Six hand-turned screws set the height of a foil slitter's three guide rollers, one at each end of a roller. Measured from the top of the post, a 6 mm bore leads down to a window from 19 to 39, in which the roller's M6 x 1 block, 10 high, travels 5 either side of 29; a keeper with a 5.95 shank crosses the bore at 10, its axis 5.3 aside, and above the post sits a knob with an 8 mm bore, 19 deep, and a 3 mm cross pin 8 up. The roller pushes or pulls with 97 N, a hand may turn with 2 N m, no rust may reach the foil, and the yearly need is 240.

The screw must turn without moving up or down. A shoulder, 7.95 in diameter, rests on the post and takes the push downward; a groove 4 wide round the shank catches the keeper and takes the pull upward.

That groove leaves a neck of 4.5, which carries the hand's torque: 16 × 2000 / (π × 4.5³) = 112 MPa in shear. Soft 304 stainless would be close to yielding there, at about 120. The screw is therefore turned from 17-4PH bar bought already aged, which is several times stronger and needs no hardening afterwards. It is passivated, which adds no thickness to the 5.95 shank in its 6 mm bore.

The M6 thread runs from 20 to 38.5 below the post's top, so at least 9 of the block's 10 stay engaged at both ends of the travel. One turn moves the roller's end by 1 mm. The knob's stem is 18 long, with a 3 mm cross hole.

CAD program (build123d, mm):

```python
"""Post screw. M6; the post's top is z = 0."""

from build123d import *

def both(size, middle=0):
    return (middle - size, middle + size)


RUN = 0.05
PIN_D = 3
WINDOW_DROP = 29
KEEPER = (-5.3, 10)  # aside, and from the top
WINDOW = (15, 20)
POST_BORE = 6
KEEPER_GROOVE = (4.5, 4)
KNOB_PIN = 8
KNOB_BORE, KNOB_STEM = 8, 18
CUT = Mode.SUBTRACT
UNDER = (Align.CENTER, Align.CENTER, Align.MAX)


def up(x=0, y=0, z=0, spin=0):
    return Pos(x, y, z) * Rot(0, 0, spin)


def front(x=0, y=0, z=0, spin=0):
    return Pos(x, y, z) * Rot(90, 0, 0) * Rot(0, 0, spin)


def right(x=0, y=0, z=0, spin=0):
    return up(x, y, z, 90) * front(spin=spin)


def turned(start, outside, inside=0, edge=0.5, root=0):
    """Half section about z. Steps are (diameter, to z); inside is steps or one bore; outer corners are chamfered by edge, or by a step's third number, and inner ones rounded by root."""
    sides = []
    for steps in (outside, inside if isinstance(inside, list) else [(inside, outside[-1][1])]):
        levels = [start] + [step[1] for step in steps]
        sides.append([(Vector(d / 2, z), own[0] if own else edge) for k, (d, _, *own) in enumerate(steps) for z in levels[k : k + 2]])
    loop, points, roots = sides[0] + sides[1][::-1], [], []
    for (before, _), (corner, size), (after, _) in zip(loop[-1:] + loop, loop, loop[1:] + loop[:1]):
        a, b = corner - before, after - corner
        broken = size and corner.X > 0 and a.cross(b).Z > 0 and min(a.length, b.length) > 2.5 * size
        points += [corner - a.normalized() * size, corner + b.normalized() * size] if broken else [corner]
        roots += [corner] * (a.cross(b).Z < 0 < 2 * root < min(a.length, b.length))
    with BuildSketch(Plane.XZ) as sketch:
        Polygon(*points, align=None)
        for corner in roots:
            fillet(sketch.vertices().sort_by_distance(corner)[0], root)
    return sketch.sketch


def holes(places, diameter, depth):
    with Locations(*places):
        Cylinder(diameter / 2, depth, align=UNDER, mode=CUT)


(foot, top), groove = both(WINDOW[1] / 2, -WINDOW_DROP), both(KEEPER_GROOVE[1] / 2, -KEEPER[1])
with BuildPart() as screw:
    revolve(turned(foot + 0.5, [(6, top - 1), (4.6, top + 1), (POST_BORE - RUN, groove[0]), (KEEPER_GROOVE[0], groove[1]), (POST_BORE - RUN, 0), (KNOB_BORE - RUN, KNOB_STEM)]), Axis.Z)
    holes([right(KNOB_BORE / 2, 0, KNOB_PIN)], PIN_D, KNOB_BORE)

result = screw.part
```
